- The floor of a collection locker. Lockers stand in columns of two; the lower one stands on a frame rail.
- Datum: the middle of the opening, at the front skin's outer face; x to the right, y inward.
- Side walls: 1.5 mm mild steel, inner faces at x = ±136. The right wall folds in at y = 14 to 15.5, as far as x = 92. The left wall folds away from the locker at its front edge, so its inner face is flat only from y = 4.5.
- The front skin is 1.5 thick. A shutter closes 0.3 behind y = 185.
- Door pivot: a bush of 5.5 at (−122, 7).
- Rail: 4.2 tapping screws at (±70, 29.5), lower lockers only.
- A shutter lock hangs below on two M4 screws at (±17, 174) and may be pushed inward with 1,000 N.
- It carries a 0.7 kg bowl; indoors side, wiped. 240 a year.

The lock sets the strength. 1,000 N on two M4 screws in 1.5 mm sheet is 500 / (4 × 1.5) = 83 MPa of bearing pressure. The 8.75 left behind each hole shears at about 19 MPa. So 1.5 mm DC01, the walls' own steel, is enough in the plate's plane and welds to them. The lock's bolt is pushed some 6 above the plate, and that tilt is to be tested.

The plate fills the width between the walls and runs from y = 1.8, just behind the skin, to 185. A notch of 45 × 16 clears the right wall's fold, and a small one ends the plate's left edge where the left wall begins to curve away.

Rail holes are cut in all six, though only the lower three use them; one part then serves both rows. They are 5.2 for a 4.2 screw, which lets a column shift 0.5 to centre its doors. Everything is cut in one pass, without folds.

The model, in OpenSCAD:

```openscad
// Locker floor. x and y run from the datum; z = 0 is the plate's underside, 86.5 below the middle of the opening.

$fn = 96;

SKIN = 1.5;
STAND_OFF = 8;
TUBE = 40;
FRAME_FRONT = SKIN + STAND_OFF;
LOCKER_DEEP = 185;
CELL_X = 136;
CELL_SHEET = 1.5;
LOCKER_PIVOT = [-122, 7];
PIVOT_BUSH = [5.5, 4, 9.5, 0.75];
CLEAR_4 = 4.5;

CELL_SCREWS = [for (side = [-1, 1]) [side * 70, FRAME_FRONT + TUBE / 2]];
STILE = [92, 14];
GUARD_SCREWS = [for (side = [-1, 1]) [side * 17, LOCKER_DEEP - 11]];

// A rectangle between limits, for sketches.
module panel(x0, x1, y0, y1) {
    translate([x0, y0]) square([x1 - x0, y1 - y0]);
}

module holes(diameter, points) {
    for (p = points) translate(p) circle(d = diameter);
}

module notches() {
    panel(STILE[0] - 1, CELL_X + 1, 0, STILE[1] + 4);
    panel(-CELL_X - 1, -CELL_X + 3, 0, 6);
}

linear_extrude(height = CELL_SHEET)
    difference() {
        panel(-CELL_X, CELL_X, SKIN + 0.3, LOCKER_DEEP);
        notches();
        holes(PIVOT_BUSH[0], [LOCKER_PIVOT]);
        holes(5.2, CELL_SCREWS);
        holes(CLEAR_4, GUARD_SCREWS);
    }
```
